The nose of a small aircraft has a bare single-cylinder engine, and a fairing should lead the air from the spinner over the crankcase onto the body's port side. Measure aft from the engine's front face and from the crank axis. Three M3 threads lie in that face on a 32 mm radius, one of them straight up. A 50 mm crank flange turns from 4 to 16 mm ahead of the face, with a 68 mm backplate in front of it. The crankcase has a radius of 37 mm, growing to 41. The upright cylinder stands 72 mm aft, with fins 34 mm to each side from 48 mm up. The silencer, at 350 °C, lies 44 mm to starboard from 16 mm aft; the sump hangs below from 28 mm aft, 42 mm to each side. The body begins 124 mm aft, 75 mm to each side, and the engine moves 1.5 mm fore and aft against it. Forty a year.

Beside a silencer at 350 °C nylon would melt, so the fairing is aluminium. Its form is curved both ways with large cut-outs. Forty a year won't pay for a die-casting tool, and investment casting in A356 needs only a simple wax die. I shape it so that the outer half of that die leaves forward and the core aft: the section only grows toward the rear, and the cut-outs for cylinder, silencer and sump all run out at the rear edge.

The wall is 2.4 mm, measured across the crank axis. Where the port cheek flares at some 40° it is only about 1.8 mm thick square to its skin, which investment casting still fills. Three 8 mm bosses inside the front reach back to the engine's face, with 3.6 mm holes for the M3 screws. The front stands 10 mm ahead of that face, and its 53 mm hole clears the crank flange by 1.5 mm. The port cheek widens to 76 mm to meet the body's line, and ends 4 mm short of it, more than the engine moves. A slot of 12 × 23 mm in the cheek lets in cooling air.

The model, in FreeCAD:

```python
"""Crankcase fairing. Cast in aluminium, since it lies on the crankcase, beside cylinder and silencer.

x runs to port and z up from the crank axis; y runs aft from the spinner's point, 88 mm ahead of the engine's front face.
"""

import math
import FreeCAD as App
import Part
from FreeCAD import Vector

X = Vector(1, 0, 0)
Y = Vector(0, 1, 0)
CLEAR = {2.2: 2.5, 2.5: 2.9, 2.9: 3.2, 3: 3.4, 4: 4.5, 5: 5.5, 6: 6.6}
ENGINE_FRONT_Y = 88
FAIRING = [(78, -44, 44, -45, 44, 43), (90, -48, 49, -54, 48, 46), (104, -49, 56, -63, 51, 44), (122, -50, 70, -66, 55, 40), (160, -51, 75, -67, 56, 37), (208, -52, 76, -68, 57, 36)]  # y, x and z from and to, corner
FAIRING_WALL, FAIRING_SLOT = 2.4, (103, 115, -4, 19)
FAIRING_SCREWS = [(32 * math.sin(math.radians(a)), 32 * math.cos(math.radians(a))) for a in (0, 120, 240)]


def room(x0, x1, y0, y1, z0, z1):
    """The space between these bounds."""
    return Part.makeBox(abs(x1 - x0), abs(y1 - y0), abs(z1 - z0), Vector(min(x0, x1), min(y0, y1), min(z0, z1)))


def along(rows, s):
    """The row at station s, on curves that pass through the given rows and never overshoot them."""
    rates = [[(v - u) / (b[0] - a[0]) for u, v in zip(a, b)] for a, b in zip(rows, rows[1:])]
    slopes = [rates[0], *([2 * p * q / (p + q) if p * q > 0 else 0 for p, q in zip(a, b)] for a, b in zip(rates, rates[1:])), rates[-1]]
    k = min(max(sum(r[0] <= s for r in rows) - 1, 0), len(rows) - 2)
    h = rows[k + 1][0] - rows[k][0]
    t = (s - rows[k][0]) / h
    return [(1 + 2 * t) * (1 - t) ** 2 * a + t * (1 - t) ** 2 * h * p + t * t * (3 - 2 * t) * b + t * t * (t - 1) * h * q
            for a, b, p, q in zip(rows[k], rows[k + 1], slopes[k], slopes[k + 1])][1:]


def steps(a, b, count):
    return [a + (b - a) * k / (count - 1) for k in range(count)]


def station(y, x0, x1, z0, z1, corner, wall):
    """The rounded outline across the body at y, inset by the wall."""
    r = corner - wall
    centres = [(x1 - corner, z1 - corner, 45), (x0 + corner, z1 - corner, 135),
               (x0 + corner, z0 + corner, 225), (x1 - corner, z0 + corner, 315)]
    arcs = [[Vector(x + r * math.cos(math.radians(a)), y, z + r * math.sin(math.radians(a)))
             for a in (middle - 45, middle, middle + 45)] for x, z, middle in centres]
    edges = []
    for arc, following in zip(arcs, arcs[1:] + arcs[:1]):
        edges.append(Part.Arc(*arc).toShape())
        edges.append(Part.LineSegment(arc[2], following[0]).toShape())
    return Part.Wire(edges)


def fairing_body(wall):
    sections, front, rear = [], FAIRING[0][0] + wall, FAIRING[-1][0] + wall / 10
    for y in (front + (rear - front) * math.sin(angle) ** 2 for angle in steps(0, math.pi / 2, 14)):
        sections.append(station(y, *along(FAIRING, y), wall))
    return Part.makeLoft(sections, True, False, False, 8)


def fairing_openings():
    """Where cylinder, silencer and sump come through."""
    rear = FAIRING[-1][0] + 1
    points = [(124, -68), (138, -56), (rear, -50), (rear, -80), (124, -80)]
    profile = Part.makePolygon([Vector(0, y, z) for y, z in points + points[:1]])
    return [room(-60, 37, 125, rear, 20, 80), room(-60, -30, 100, rear, -80, 80), room(-60, 46, 112, rear, -80, -30),
            Part.Face(profile).extrude(X * 90)]


front, openings = FAIRING[0][0], fairing_openings()
fairing = fairing_body(0).cut(fairing_body(FAIRING_WALL))
for x, z in FAIRING_SCREWS:
    fairing = fairing.fuse(Part.makeCylinder(4, ENGINE_FRONT_Y - front - 1, Vector(x, front + 1, z), Y))
    fairing = fairing.cut(Part.makeCylinder((CLEAR[3] + 0.2) / 2, 12, Vector(x, ENGINE_FRONT_Y, z), -Y))
fairing = fairing.cut(Part.makeCylinder(53 / 2, 30, Vector(0, 70, 0), Y))
for opening in openings:
    fairing = fairing.cut(opening)
fairing = fairing.cut(room(45, 90, *FAIRING_SLOT))  # for cooling air

result = fairing
Part.show(result)
```
